A box is needed for the computer, radio and control board inside a closed vehicle tub. The vehicle shakes, so the box hangs on four rubber mounts with M6 threads, at the corners of a rectangle 246 mm long and 136 high. Their centre and end plane are the datum.

Room: 194 mm towards the front, 163 towards the rear, 105 up, 95 down. The lid, with a connector that stands 36 mm out of it, must stay within 125 of the mounts. On the front half the end of a drive motor comes within 101 of them, so the connector stands on the rear half.

Contents, fixed to the back: the board from the front, on standoffs pressed into the sheet, and the others from behind, each by two M3 screws 8 mm from its ends:
- control board 140 × 86 on six 8 mm standoffs
- computer 90 × 80 × 22
- radio 86 × 46 × 13
- network switch 44 × 42 × 16
- two units of 42 × 42 × 12 and 32 × 42 × 12

Together they give off about 36 W. Ten leads enter from above through six grommets for 25 mm holes. The flat lid must come off without disturbing the contents. 60 a year.

Light weight suits the rubber mounts, and the tub already keeps the weather out. So the box is an open tray of 2 mm aluminium 5052-H32 with four sides bent up. The corners are notched 6 mm and left unwelded.

It is 280 × 170 mm, which takes all units side by side, clear of the four mounting screws. The depth is 80 mm: above the 22 mm computer, 56 mm stay free for plugs and looping leads. With a 2 mm lid and the connector it reaches 118 of the 125 mm. The lid itself reaches 82, which is 19 clear of the motor.

The two ends have flanges 18 mm wide, bent outward, with holes for M4 clinch nuts. The lid's screws stay outside the electronics there, and the length of 316 mm still fits. Six 25 mm holes in the upper side are 42 mm apart, leaving 17 mm of sheet between them. All holes are laser cut in the flat.

The part in CadQuery (millimetres):

```python
"""Electronics box, lying on its back. The origin is the mounts' centre in their end plane; x points to the vehicle's front, y up, and z away from the mounts."""

import cadquery as cq

CLINCH_HOLE = {4: 5.4, 6: 8.7, 8: 10.5, 10: 14}
CLEAR = {3: 3.4, 4: 4.5, 5: 5.5, 6: 6.6, 8: 9, 10: 11, 12: 12.5, 20: 22}  # clearance holes
BOX = (280, 170, 80)
BOX_T = 2
BOX_MOUNTS = (246, 136)
BOX_FLANGE = 18
BOX_SCREWS = (298, 110)
GROMMETS, GROMMET_Z, GROMMET_HOLE = (-105, -63, -21, 21, 63, 105), 54, 25
BOARD_AT = (-52, -20)
BOARD_HOLES = [(x, s * y) for x, y in ((-65, 38), (0, 23), (65, 38)) for s in (1, -1)]
STANDOFFS = [(BOARD_AT[0] + x, BOARD_AT[1] + y) for x, y in BOARD_HOLES]
BOX_UNITS = {  # size, place on the box's back, and number of terminals
    "Vision computer": ((90, 80, 22), (78, -20), 4), "Mesh radio": ((86, 46, 13), (66, 50), 3), "Ethernet switch": ((44, 42, 16), (-4, 52), 3),
    "Satellite receiver": ((42, 42, 12), (-51, 52), 4), "Hit interface": ((32, 42, 12), (-92, 52), 2)}
UNIT_INSET = 8  # of each unit's two screws from its ends


def holes(points, d, depth, plane="XY"):
    """Round holes, as a solid to be cut."""
    return cq.Workplane(plane).pushPoints(points).circle(d / 2).extrude(depth)


def pan(size, thick, radius, corner, flange):
    """A sheet with four sides bent up and its corners notched; the two ends have a flange bent outward."""
    length, width, high = size
    outer = radius + thick
    ends = (
        cq.Workplane("XZ")
        .hLineTo(length / 2 - outer)
        .tangentArcPoint((outer, outer))
        .vLineTo(high - thick - radius)
        .tangentArcPoint((radius, radius))
        .hLineTo(length / 2 + flange)
        .vLineTo(high)
        .hLineTo(length / 2 + radius)
        .tangentArcPoint((-outer, -outer))
        .vLineTo(outer)
        .tangentArcPoint((-radius, -radius))
        .hLineTo(0)
        .close()
        .extrude(width / 2 - corner, both=True)
        .mirror("YZ", union=True)
    )
    sides = (
        cq.Workplane("YZ")
        .hLineTo(width / 2 - outer)
        .tangentArcPoint((outer, outer))
        .vLineTo(high)
        .hLineTo(width / 2 - thick)
        .vLineTo(outer)
        .tangentArcPoint((-radius, -radius))
        .hLineTo(0)
        .close()
        .extrude(length / 2 - corner, both=True)
        .mirror("XZ", union=True)
    )
    return ends.union(sides)


def grid(size):
    """The four corners of a rectangle about the origin."""
    return [(s * size[0] / 2, t * size[1] / 2) for s in (1, -1) for t in (1, -1)]


def unit_screws(units):
    return [(x + s * (size[0] / 2 - UNIT_INSET), y) for size, (x, y), _ in units.values() for s in (1, -1)]


result = (
    pan(BOX, BOX_T, BOX_T, 3 * BOX_T, BOX_FLANGE)
    .cut(holes(grid(BOX_MOUNTS), CLEAR[6], BOX[2]))
    .cut(holes(unit_screws(BOX_UNITS), CLEAR[3], BOX[2]))
    .cut(holes(STANDOFFS, 4.2, BOX[2]))
    .cut(holes(grid(BOX_SCREWS), CLINCH_HOLE[4], BOX[2]))
    .cut(holes([(x, GROMMET_Z) for x in GROMMETS], GROMMET_HOLE, -BOX[1], "XZ"))
)
```
